Four parallel radio lines climb the outside of a satellite's antenna tower. Design one line.
- Signal: WR75 waveguide, bore 19 × 9.5 mm.
- Datum: the centre of the lower mouth, which faces down, with its wide side along x.
- Upper mouth: at x = 100, z = 1660, facing +x, with its wide side upright.
- Neighbours: identical lines 28 mm apart along y. Thin spacers tie the four together on the way up, but only the two ends are fixed to the spacecraft.
- Both mouths end flush in a flange plate that is bonded on.
- Launch: 10 g in any direction.
- Outdoors in orbit, in sun and shade. Sixteen a year.

One bent tube does it, with no joint between the mouths to leak signal. The wall is 1.5 mm, so the outside is 22 × 12.5 mm, and neighbours at 28 mm pitch stand 15.5 mm apart.

The single 90° bend lies in the x–z plane, square to the row, so four equal pieces nest. Its centreline radius is 45 mm, which leaves 55 mm of straight tube for the upper flange. That is tight: the outer wall stretches by about 11 / 45 = 24%. Aged T4 gives only some 22% in a tensile test, and may crack. The tube is therefore bent over a mandrel soon after quenching, while it is still softer, and ages to T4 afterwards. The bend's outer wall has to be checked for cracks, and its bore for size.

T4 is strong enough for launch. The tube weighs 0.26 kg/m, so 10 g over 1.66 m gives about 8.6 N·m with hinged ends, before the spacers' small share. On a section modulus of 356 mm³ that is 24 MPa.

Sun and shade decide how the upper end is held. The tower stays under a blanket, and a line 50 K colder than the tower shrinks by 1660 × 23.6 × 10⁻⁶ × 50 = 2 mm. With both ends held fast, little but the 100 mm leg can give: that takes about 1.8 kN, and on the leg's section modulus of 515 mm³ it makes 340 MPa at the upper flange. T4 yields at about 145 MPa.

So only the lower end is held fast. The tower's designer is asked for a guide at the upper flange, in place of a bond, that holds the mouth sideways but lets it slide 8 mm up or down, enough for 200 K; the coax beyond it can follow. At 10 g along the line, the lower end then carries its 0.44 kg alone, which is only 44 N.

The upper mouth stays at z = 1660, where the flange's lower edge is level with the tower's top. The same designer is therefore asked for a cut-out under the flange and its coax adapter, from x = 90 to 122 and 126 mm along the row, right through the 8 mm top plate and the blanket at its edge. The tube itself passes 9 mm over that plate, and still clears it by 1 mm at the lowest. Without the guide and the cut-out, the line must not be fitted.

The part in build123d (millimetres):

```python
"""Riser waveguide."""

from build123d import *

DECK_Z = 5720
TOWER_TOP = 7380
GUIDE_W = 22
GUIDE_H = 12.5
GUIDE_WALL = 1.5
GUIDE_CORNER = 0.5
GUIDE_BEND = 45
GANG_T = 20
RISER_RUN = 100
COMB_W = 40
RISER_RISE = TOWER_TOP + COMB_W / 2 - DECK_Z - GANG_T
RISER_PATH = [(0, 0, 0), (0, 0, RISER_RISE), (RISER_RUN, 0, RISER_RISE)]
path = RISER_PATH

with BuildPart() as part:
    with BuildLine() as line:
        FilletPolyline(*path, radius=GUIDE_BEND)
    with BuildSketch():
        RectangleRounded(GUIDE_W, GUIDE_H, GUIDE_CORNER)
        Rectangle(GUIDE_W - 2 * GUIDE_WALL, GUIDE_H - 2 * GUIDE_WALL, mode=Mode.SUBTRACT)
    sweep(path=line.line)

result = part.part
```
